Inside a fire nozzle a baffle hangs on a central rod, and this part carries that rod in the middle of the stream. It should also take the swirl out of the water, since swirl costs throw.

It sits in an 88 mm H8 bore, against a ledge whose opening is 80 mm. A screwed-in seat with a 76 mm opening presses on it from the front, 26 mm ahead of the ledge. The rod has an M14 × 1.5 thread on the jet line.

The water pulls the rod forward. Take 13.6 kN: 1.6 MPa over the whole of the 104 mm baffle. The flow is 40 L/s, and the outlet further on has an area of 1,110 mm², so don't choke the flow here. Fresh water; 200 a year. Keep it light.

The part is a hub held in a ring by vanes that lie along the flow, so the same vanes carry the load and stop the swirl. It is turned from 6061 and its four windows are milled through. Their corners have a radius of 4.5 mm, which a cutter can reach and which eases the stress at the vane roots.

The ring fits the 88 mm bore and is 26 mm long, so ledge and seat clamp it. Its inside is 78 mm, close to the openings on both sides. The hub is 28 mm across and threaded M14 × 1.5 right through.

Four vanes, each 5 mm thick and 26 mm long, share 13.6 kN, or 3.4 kN each. Over a span of 25 mm, fixed at both ends, the bending stress is 3,400 × 12.5 / (5 × 26² / 6) = 75 MPa, well under the yield of 6061-T6.

About 3,600 mm² stays open, over three times the outlet.

The model, in FreeCAD:

```python
"""Vaned support."""

import FreeCAD as App
import Part
from FreeCAD import Vector

SEAL_BORE = 88
SUPPORT_L = 26
SUPPORT_BORE, SUPPORT_HUB_D, VANES, VANE_T, VANE_R = 78, 28, 4, 5, 4.5
ROD_THREAD = 14


def support_windows():
    ring = Part.makeCylinder(SUPPORT_BORE / 2, SUPPORT_L).cut(Part.makeCylinder(SUPPORT_HUB_D / 2, SUPPORT_L))
    vane = Part.makeBox(SUPPORT_BORE / 2 + 1, VANE_T, SUPPORT_L, Vector(0, -VANE_T / 2, 0))
    for k in range(VANES):
        ring = ring.cut(vane.rotated(Vector(0, 0, 0), Vector(0, 0, 1), k * 360 / VANES))
    windows = []
    for window in ring.Solids:
        corners = [e for e in window.Edges if e.BoundBox.ZLength > SUPPORT_L / 2]
        windows.append(window.makeFillet(VANE_R, corners))
    return windows


support = Part.makeCylinder((SEAL_BORE - 0.06) / 2, SUPPORT_L)
support = support.makeChamfer(1, [e for e in support.Edges if isinstance(e.Curve, Part.Circle)])
support = support.cut(Part.makeCylinder(ROD_THREAD / 2, SUPPORT_L))
for window in support_windows():
    support = support.cut(window)

result = support
Part.show(result)
```
